Pressed steel pliers need a cover on each handle so that the hand can squeeze with 400 N without sore edges. Distances are from the closed tool's centre plane, then down from the pivot.

- Handle: a plated channel of 1.5 mm sheet, 11.5 mm wide, back corners rounded 5.5 mm, open toward the other handle.
- Back: 22.5 at 38, 21.5 at 78, 26.5 at 112 mm, blended with 115 and 200 mm radii.
- Rim: 7.5 at 20, 14.5 at 48 and at 98 mm, then sloping toward 35 at 109 mm, which forms the tip.
- The levers cross within 20 mm of the pivot; that steel stays bare.
- A spring leg uses the channel's floor down to 21 mm.
- The bare handle has to pass an 11.9 mm gap at assembly, before it is covered.
- Sweat, oil and damp.
- Two per tool, 200,000 a year.

Sore hands come from the channel's sheet edges, so the cover has to wrap the rim as well as the back. Soft PVC, moulded over the steel, lies on both faces of the sheet and joins round the rim, so it cannot peel off.

The wall is 1.2 mm and the rim is rounded to the same radius. With its cover the handle is about 14 mm wide, too wide for the 11.9 mm gap; moulding therefore follows the crossing of the levers.

The side walls open 0.8° toward the channel's mouth, so that the part leaves the mould. The upper end is one flat, slanting cut with a 0.6 mm chamfer, about 24 mm down at the rim and 29 mm at the back, and stays below both the crossing and the spring leg. The cover is roughly 80 mm long.

Three 4 mm holes in the inner layer are left by the pins that carry the handle in the mould. They lie in the channel's floor, away from the palm.

CAD program (CadQuery, mm):

```python
"""Grip. Vinyl on both faces of the handle and round its rim."""

import cadquery as cq
from math import radians, tan

SHEET = 1.5
OPEN = 22.5  # degrees that each lever swings from the closed tool, as drawn here, to the open one
HANDLE_WIDTH, HANDLE_R = 11.5, 5.5
BACK = [(-10, 5.5), (-22.5, -38), (-21.5, -78), (-26.5, -112)]
BACK_RADII = [115, 200]
RIM = [(11.2, 45), (13.3, 6), (6, -9), (-7.5, -20), (-14.5, -48), (-14.5, -98), (-35, -109)]
RIM_RADII = [4, 15, 32, 100, 16]
MOUTH = 40
COAT, GRIP_DRAFT = 1.2, 0.8
DIP = 19  # the coat ends level, so far under the pivot of the open pliers
REST_D, RESTS = 4, (36, 57, 78)  # pins that carry the handle in the mould, so far under the pivot of the open pliers; they leave holes in the channel's floor
LEVEL = cq.Plane.XY().rotated((OPEN, 0, 0))
PULL = cq.Plane.XZ().rotated((OPEN, 0, 0))  # square to the way the grip's mould opens


def outline(corners, radii, x=0):
    """A side outline with rounded corners, drawn in the plane at x."""
    line = cq.Workplane("YZ", origin=(x, 0, 0)).moveTo(*corners[0])
    for before, corner, after, radius in zip(corners, corners[1:], corners[2:], radii):
        corner = cq.Vector(corner)
        back, on = cq.Vector(before) - corner, cq.Vector(after) - corner
        setback = radius / tan(back.getAngle(on) / 2)
        start = corner + back.normalized() * setback
        end = corner + on.normalized() * setback
        line = line.lineTo(start.x, start.y).tangentArcPoint((end.x, end.y), relative=False)
    return line.lineTo(*corners[-1])


def side_block(corners, radii, far, half, inset=0):
    """The area between a side outline and the line y = far, extruded to half on either side."""
    side = (
        outline(corners, radii, -half)
        .lineTo(far, corners[-1][1])
        .lineTo(far, corners[0][1])
        .close()
    )
    if inset:
        side = side.offset2D(-inset, "intersection")
    return side.extrude(2 * half)


def behind_rim(beyond=0):
    """All that lies on the lever's side of its trimmed rim."""
    return side_block(RIM, RIM_RADII, -2 * MOUTH, MOUTH, -beyond)


def trough(inset):
    """A bar that follows the handle's back, inset under the outer face."""
    return (
        side_block(BACK, BACK_RADII, MOUTH, HANDLE_WIDTH / 2 - inset, inset)
        .edges("not(|X or |Y or >Y)")
        .fillet(HANDLE_R - inset)
    )


def sleeve(inset):
    """A face of the coat, inset under the handle's outside; its walls open a little toward the mouth."""
    half, depth, lean = HANDLE_WIDTH / 2 - inset, HANDLE_WIDTH + COAT, tan(radians(GRIP_DRAFT))
    crown, mouth = half - lean * (HANDLE_R - inset), half + lean * (depth - HANDLE_R)
    face = (
        cq.Sketch()
        .polygon([(-crown, inset), (crown, inset), (mouth, depth), (-mouth, depth), (-crown, inset)])
        .vertices("<Y")
        .fillet(HANDLE_R - inset)
    )
    (y0, z0), (y1, z1) = BACK[-2:]
    end = cq.Plane(origin=(0, y1, z1), xDir=(-1, 0, 0), normal=(0, y1 - y0, z1 - z0))
    return cq.Workplane(end).placeSketch(face).sweep(outline(BACK, BACK_RADII), transition="transformed")


def below(height):
    """All that lies under a level of the open pliers."""
    return (
        cq.Workplane(LEVEL)
        .workplane(offset=height)
        .rect(4 * MOUTH, 4 * MOUTH)
        .extrude(-4 * MOUTH)
    )


def rest_pins():
    """Rods through the handle, along the pull of the grip's mould."""
    return (
        cq.Workplane(PULL)
        .pushPoints([(0, -under) for under in RESTS])
        .circle(REST_D / 2)
        .extrude(3 * MOUTH)
    )


handle = trough(0).cut(trough(SHEET)).intersect(behind_rim())

coat_rim = behind_rim(COAT)
rim_shell = coat_rim.val().Shells()[0]
grip = (
    sleeve(-COAT)
    .cut(sleeve(SHEET + COAT))
    .intersect(below(2 * COAT - DIP))
    .intersect(coat_rim)
)
rim = grip.edges().filter(
    lambda edge: cq.Vertex.makeVertex(*edge.positionAt(0.5).toTuple()).distance(rim_shell) < 0.01
)
tip = rim.edges("|X").filter(lambda edge: abs(edge.Center().x) < 0.01)
grip = rim.edges("not |X").add(tip).fillet(COAT)
grip = grip.intersect(below(-DIP))
grip = grip.faces(cq.selectors.DirectionMinMaxSelector(LEVEL.zDir)).edges().chamfer(COAT / 2)
grip = grip.cut(handle).cut(rest_pins().intersect(trough(SHEET / 2)))

result = grip
```
